A slit steel sleeve clamps a machine's head to its round lifting post. Two ears beside the slit are drawn together by screws; this is the one that the screws end in. Distances are from the post's axis, heights from the slit sleeve's lower end.
- Sleeve: 86 mm outside, 73 mm inside, 158 mm high, mild steel. The 4 mm slit faces away from the head. The ear is joined to it for good, its inner face level with the slit's edge.
- Opposite ear: three 11 mm holes, 63 mm out, at heights of 12, 72 and 132 mm.
- Screws: M10 × 30, put in and tightened from the opposite ear's side only, 5 kN each. That ear is 12 mm thick.
- The clamp holds 1900 N of weight. The head's tilt, 760 N m, also pushes against the slit side with about 4 kN.
- One per machine, 20 a year.

Since the screws can only be reached from the other side, I tap this ear M10 and need no nuts. The ear is 12 mm thick, which gives eight turns of thread; the 30 mm screws come through by 2 mm.

Together the screws pull with 15 kN. That is well above the 4 kN that would spread the slit. With a friction of 0.15 on both halves of the sleeve it holds 2 × 0.15 × 15,000 = 4500 N, against 1900.

The pull bends the ear where it meets the sleeve, 20 mm from the screws. Over a height of 146 mm the section modulus is 146 × 12² / 6 = 3500 mm³, and the stress 15,000 × 20 / 3500 = 86 MPa. S235 bears that, and it welds to the sleeve without trouble.

The ear is a plain rectangle, 41 × 146 mm, cut by laser. Its straight edge starts 43 mm out, at the sleeve's radius. The round sleeve falls away from it by up to 2.3 mm, a wedge that the weld fills.

CAD program (CadQuery, mm):

```python
"""Tapped clamp ear."""

import cadquery as cq

SLEEVE_D = 86
EAR_LOW = 1484
EAR_BOLTS = (1496, 1556, 1616)
ARM_TOP = 1630

EAR_T = 12
EAR_END = 84
EAR_BOLT_U = 63


def clamp_ear(hole):
    """x from the post's axis, y up."""
    return (
        cq.Workplane("XY")
        .box(EAR_END - SLEEVE_D / 2, ARM_TOP - EAR_LOW, EAR_T, centered=False)
        .translate((SLEEVE_D / 2, 0, 0))
        .faces(">Z")
        .workplane(origin=(0, 0, EAR_T))
        .pushPoints([(EAR_BOLT_U, z - EAR_LOW) for z in EAR_BOLTS])
        .hole(hole)
    )


def make_tapped_clamp_ear():
    return clamp_ear(10)


result = make_tapped_clamp_ear()
```
